On a garden sprinkler, a clamp that slides along a 22 mm aluminium water pipe must be stopped before it reaches the hose nut at the pipe's lower end, and the open top of that nut needs a cover against dirt. The nut is 37 mm across its upper ribs, its top edge lies 24.4 mm above the pipe's end, and it turns and floats 0.6 mm upward; the clamp has a 29 mm round body and may be pushed down by hand with 50 N. The part stays dry inside but lives outdoors, folded legs leave it a 65 mm circle, and 100,000 are needed a year.

The part carries no water, only a hand's push, so a plain moulded cover in glass-filled nylon is enough.

A 14 mm long inner sleeve slips over the pipe and is glued there. Its bore runs from 22.4 mm at the top to 22.1 mm, which leaves room for adhesive and gives the core its draft. The bond covers about π × 22 × 14 = 970 mm², so 50 N loads it with only 0.05 MPa, and the pipe needs no hole or groove.

The flat top, 33 mm across, catches the clamp's 29 mm body all round. From it a skirt hangs down to 36 mm and widens in two steps to 39 mm, so it overhangs the nut's 37 mm ribs. I set its lower edge 1 mm above the nut, more than the nut's 0.6 mm of float, so the nut still turns freely.

Walls are about 2.2 mm throughout. The pipe's bore opens upward and the skirt downward, so the mould needs no slides.

The part in FreeCAD (millimetres):

```python
"""Inlet spigot. Hangs from z = 0: a sleeve on the riser, inside a skirt that widens in two steps. It stops the slider, and is dry."""

import FreeCAD as App
import Part
from FreeCAD import Vector

RISER_D = 22
SPIGOT_D, SPIGOT_L, SPIGOT_SEAT, SPIGOT_WALL, SPIGOT_STEPS = 37, 36, 14, 2.2, (20, 30)


def turned(*outline):
    """A solid of revolution about z from (diameter, z) corners."""
    points = [Vector(d / 2, 0, z) for d, z in outline]
    face = Part.Face(Part.makePolygon(points + [points[0]]))
    return face.revolve(Vector(0, 0, 0), Vector(0, 0, 1), 360)


first, second = SPIGOT_STEPS
skirt = [
    (SPIGOT_D - 1.4, -first),
    (SPIGOT_D + 0.4, -first - 2),
    (SPIGOT_D + 0.6, -second),
    (SPIGOT_D + 1.8, -second - 1.5),
    (SPIGOT_D + 2, -SPIGOT_L),
]
sleeve = RISER_D + 2 * SPIGOT_WALL
spigot = turned(
    (RISER_D + 0.4, 0),
    (SPIGOT_D - 4, 0),
    (SPIGOT_D - 1.8, -1.2),
    *skirt,
    *[(d - 2 * SPIGOT_WALL, z) for d, z in reversed(skirt)],
    (SPIGOT_D - 1.8 - 2 * SPIGOT_WALL, -SPIGOT_WALL),
    (sleeve + 0.3, -SPIGOT_WALL),
    (sleeve, -SPIGOT_SEAT),
    (RISER_D + 0.1, -SPIGOT_SEAT),
)

result = spigot
Part.show(result)
```
